Under each motor of a small camera drone sits a round lamp that shows which way the craft points. We need the cover that closes it from below and holds the lamp's parts in place.

Datum: the pod's axis and the underside of the lamp board.

- Lamp board: 15.4 mm across, 0.8 thick, with a 2 mm centre hole. It must be pressed up against a boss of the pod.
- That boss has a 1.35 mm pilot for a 1.7 mm thread-forming screw, usable to 5.7 mm above the board.
- Tinted lamp ring: lower face 2.3 mm below the datum, 20.3 across outside, 16.2 bore. It must be held up too, and at least 1 mm of its bore below the board must stay open to the light.

Only clamping force and rotor wash act on it. Outdoors, 0 to 40 °C. 240,000 a year.

One piece has to press on two faces at different heights, so it becomes a shallow dish with a central post. Three pips on the rim bear on the ring, the post on the board 2.3 mm higher, and a single 7 mm screw through the post holds everything to the pod, reaching 5 mm into its boss. A plain rim, level with the ring's face, doesn't do: a board 10 % over its 0.8 mm keeps it 0.08 mm off the ring, which can then rattle, and a board 10 % under keeps the post 0.08 mm off the board. So the rim lies 0.15 mm below the ring, and its pips are pointed and 0.35 mm high. The screw crushes them by 0.2 mm, or by 0.12 to 0.28 mm with those two boards, until the post meets the board. At 0.2 mm each point is flattened to 0.29 mm across; at three times the plastic's yield of about 55 MPa, the three take some 30 N, which such a screw gives easily.

PC-ABS is tough enough and moulds with a good outside face. The mould parts at the rim: one half forms the skin and the screw's well, the other the pips and the trough round the post.

A lip reaches 0.8 mm into the ring and centres the cap there with 0.12 mm of play all round. It is kept that short so that 1.5 mm of the bore stays open to the light. The screw's head bears on 1.2 mm of plastic and lies deep in its well. Outside, the cap is 20.4 mm across and slopes in to a flat with a 1.5 mm rounding.

The model, in FreeCAD:

```python
"""Pod cap, about the pod's axis; z counts up from the floor under the drone, and the lamp board's underside lies at LAMP_Z."""

import FreeCAD as App
import Part
from FreeCAD import Vector

WALL = 1.2
POD_R = 10.3
RING_BOTTOM, CAP_BOTTOM, CAP_FLAT_R = 47.5, 44.4, 7.2
CLEAR = 2
SINK = 3.8
SLEEVE = 6
LAMP_Z = 49.8
RING_BORE_R = 8.1
RIM_GAP = 0.15  # between rim and ring, so that the post always reaches the board
PIP_D, PIP_HIGH, PIP_R = 0.5, 0.35, 9.6  # drawn as moulded: the screw crushes their points against the ring, where the pod's wall backs it

r, lip, floor, rim = POD_R - 0.1, RING_BORE_R - 0.12, CAP_BOTTOM + 1.3, RING_BOTTOM - RIM_GAP
section = [(SINK / 2 + 0.08, CAP_BOTTOM + 0.25), (5.3, CAP_BOTTOM + 0.25), (5.7, CAP_BOTTOM), (CAP_FLAT_R, CAP_BOTTOM), (r - 0.03, RING_BOTTOM - 0.6), (r, rim), (lip, rim),
           (lip - 0.05, RING_BOTTOM + 0.8), (lip - 0.95, RING_BOTTOM + 0.8), (lip - 1.05, floor), (SLEEVE / 2 + 0.08, floor), (SLEEVE / 2, LAMP_Z), (CLEAR / 2, LAMP_Z),
           (CLEAR / 2, LAMP_Z - WALL), (SINK / 2, LAMP_Z - WALL)]
points = [Vector(x, 0, z) for x, z in section]
p = Part.Face(Part.makePolygon(points + points[:1])).revolve(Vector(0, 0, 0), Vector(0, 0, 1), 360)
p = p.makeFillet(1.5, [e for e in p.Edges if isinstance(e.Curve, Part.Circle)
                       and abs(e.Curve.Radius - CAP_FLAT_R) < 1e-4 and abs(e.Curve.Center.z - CAP_BOTTOM) < 1e-4])
pips = [Part.makeCone(PIP_D / 2, 0, PIP_HIGH, Vector(PIP_R, 0, rim)).rotated(Vector(0, 0, 0), Vector(0, 0, 1), turn) for turn in (60, 180, 300)]

result = p.fuse(pips).removeSplitter()
Part.show(result)
```
